- A carrier that keeps a drone's propeller vibration, about 100 Hz, away from its autopilot. On its mounts it should swing below 25 Hz.
- Datum: the tray's centre; y runs aft.
- Four rubber mounts with M4 studs at x ±44, y ±94 mm, each 1.5 N/mm stiff.
- Autopilot, 0.11 kg: M3 screws at x ±44, y −79 and −47, through a 3 mm flange.
- Power board, 120 mm square, about 0.1 kg: threaded M3 spacers at x ±48, y −28 and 80.
- The underside can't be reached with a spanner once it is mounted.
- Dry bay, 0 to 40 °C. One per aircraft, 40 a year.

Here some weight is welcome. The mounts add up to 6 N/mm, and the two units weigh only 0.21 kg, which alone would swing at 27 Hz. A 3 mm plate of 6061, 110 × 206 mm, adds 0.14 kg and brings that to √(6000 / 0.35) / 2π = 21 Hz. At 100 Hz about a twentieth of the shaking gets through.

The thickness also gives six turns of M3 thread. So the eight holes for autopilot and spacers are tapped in the plate itself, and nobody has to reach under it for nuts. The four mount holes are 4.5 mm, clear for the M4 studs.

A window of 68 × 84 mm lies under the power board. The outline, the window and the mount holes are cut by laser; the eight small holes are drilled and tapped in a jig. The tray's corners are rounded by 6 mm.

CAD program (build123d, mm):

```python
"""Avionics tray. With the autopilot and the power board it swings on its dampers at 21 Hz."""

from build123d import *

AVIONICS_TRAY, AVIONICS_Y, AVIONICS_DAMPERS = (110, 206, 3), 355, [(x, y) for x in (-44, 44) for y in (-94, 94)]
AUTOPILOT, AUTOPILOT_Y = (80, 44, 22), 292
POWER_BOARD_Y = 381
POWER_BOARD_HOLES = [(x, y) for x in (-48, 48) for y in (-54, 54)]
CUT = Mode.SUBTRACT
SIDES = (1, -1)  # left and right, or aft and forward


def holes(d, points):
    with Locations(*points):
        Circle(d / 2, mode=CUT)


def window(x0, x1, y0, y1, r, mode=CUT):
    with Locations(((x0 + x1) / 2, (y0 + y1) / 2)):
        RectangleRounded(abs(x1 - x0), abs(y1 - y0), r, mode=mode) if r else Rectangle(abs(x1 - x0), abs(y1 - y0), mode=mode)


def ear_holes(size, at=(0, 0), lengthwise=False):
    """The four screws of a box with mounting flanges."""
    along, across = (size[1], size[0]) if lengthwise else size[:2]
    spots = [(a * (along / 2 + 4), b * (across / 2 - 6)) for a in SIDES for b in SIDES]
    return [(at[0] + (v if lengthwise else u), at[1] + (u if lengthwise else v)) for u, v in spots]


def avionics_taps():
    return ear_holes(AUTOPILOT, (0, AUTOPILOT_Y - AVIONICS_Y)) + [(x, y + POWER_BOARD_Y - AVIONICS_Y) for x, y in POWER_BOARD_HOLES]


with BuildPart() as part:
    with BuildSketch():
        RectangleRounded(*AVIONICS_TRAY[:2], 6)
        window(-34, 34, -16, 68, 10)
        holes(4.5, AVIONICS_DAMPERS)
        holes(3, avionics_taps())
    extrude(amount=AVIONICS_TRAY[2])

result = part.part
```
